- Job: take the drive from a servo's second gear and pass 0.57 N m at stall to the pinion shaft that it sits on.
- Datum: the shaft's axis and the lower face of the bush above, z up.
- Shaft: a hardened stub with ten tooth lands, 5.535 mm across, from z = -2.15 to -0.15.
- Driving pinion: 11 teeth, module 0.4, 20°, profile shift 0.45, axis 9 mm away, teeth from z = -2.55 to -0.15. Backlash 0.04 mm.
- Other gears turn just below, with their tops at z = -2.55. The output gear's collar, 6.5 mm across, rises beside this wheel to z = 0.55; its axis is 10.5 mm away, opposite the driving pinion.
- Speed 356 rpm, greased, with frequent reversals.
- Quantity: 5,000 a year.

With 9 mm between axes at module 0.4 the pair has 45 teeth, so this wheel gets 34. Its profile shift is -0.45, the pinion's with the sign reversed, and its outside is 14.04 mm. That passes the output gear's collar by 10.5 - 3.25 - 7.02 = 0.23 mm.

The tooth force is about 0.57 / 0.0068 = 84 N. A 2 mm face uses the whole stub and still clears the gears below by 0.4 mm. Per millimetre of face that is 42 N on very small teeth, so I choose 16MnCr5 and case harden it.

The bore is 5.5 mm, a 0.035 mm press on the stub's lands. Hardening moves both bore and faces, so they are ground afterwards; at this diameter the bore can still be reached. The wheel stays a plain disc, as lightening holes would save little at 356 rpm.

The part in build123d (millimetres):

```python
"""Third wheel. Its origin is the middle of its lower face, at z = -2.15 from the brief's datum."""

import math
from build123d import *

stage_3 = (0.4, 11, 34, 0.45, 0.04)
pressure_angle = 20
root_fillet = 0.32


def wheel_of(stage):
    module, _, teeth, shift, backlash = stage
    return module, teeth, -shift, round(module * (teeth + 2 - 2 * shift), 2), backlash / 2


third_face = 2
third_bore = 5.5
UP = (Align.CENTER, Align.CENTER, Align.MIN)


def polar(r, angle):
    return r * math.cos(angle), r * math.sin(angle)


def half_tooth(gear, r):
    """Half the angle that an involute tooth takes up at radius r."""
    module, teeth, shift, _, thinning = gear
    alpha = math.radians(pressure_angle)
    beta = math.acos(min(1, module * teeth / 2 * math.cos(alpha) / r))
    thickness = module * (math.pi / 2 + 2 * shift * math.tan(alpha)) - thinning
    return thickness / (module * teeth) + math.tan(alpha) - alpha - math.tan(beta) + beta


def toothed(gear, fillet_size=root_fillet):
    """The outline of a spur gear, with a tooth on +X."""
    module, teeth, shift, outside, _ = gear
    root, tip = module * (teeth / 2 + shift - 1.25), outside / 2
    round_off = fillet_size * module
    start = root + round_off
    flank = [(r, half_tooth(gear, r)) for r in (start + (tip - start) * t for t in (0, 0.15, 0.4, 0.7, 1))]
    waist, land = flank[0][1], flank[-1][1]
    foot = waist + round_off / root
    with BuildSketch() as tooth:
        with BuildLine():
            for side in (-1, 1):
                Spline([polar(r, side * half) for r, half in flank])
                ThreePointArc(polar(start, side * waist), polar(root + 0.32 * round_off, side * (waist + 0.32 * round_off / root)), polar(root, side * foot))
            ThreePointArc(polar(tip, -land), (tip, 0), polar(tip, land))
            Polyline(polar(root, -foot), polar(root - module, -foot), polar(root - module, foot), polar(root, foot))
        make_face()
    with BuildSketch() as sketch:
        Circle(root)
        with PolarLocations(0, teeth):
            add(tooth.sketch)
    return sketch.sketch


with BuildPart() as part:
    extrude(toothed(wheel_of(stage_3)), third_face)
    Cylinder(third_bore / 2, third_face, align=UP, mode=Mode.SUBTRACT)

result = part.part
```
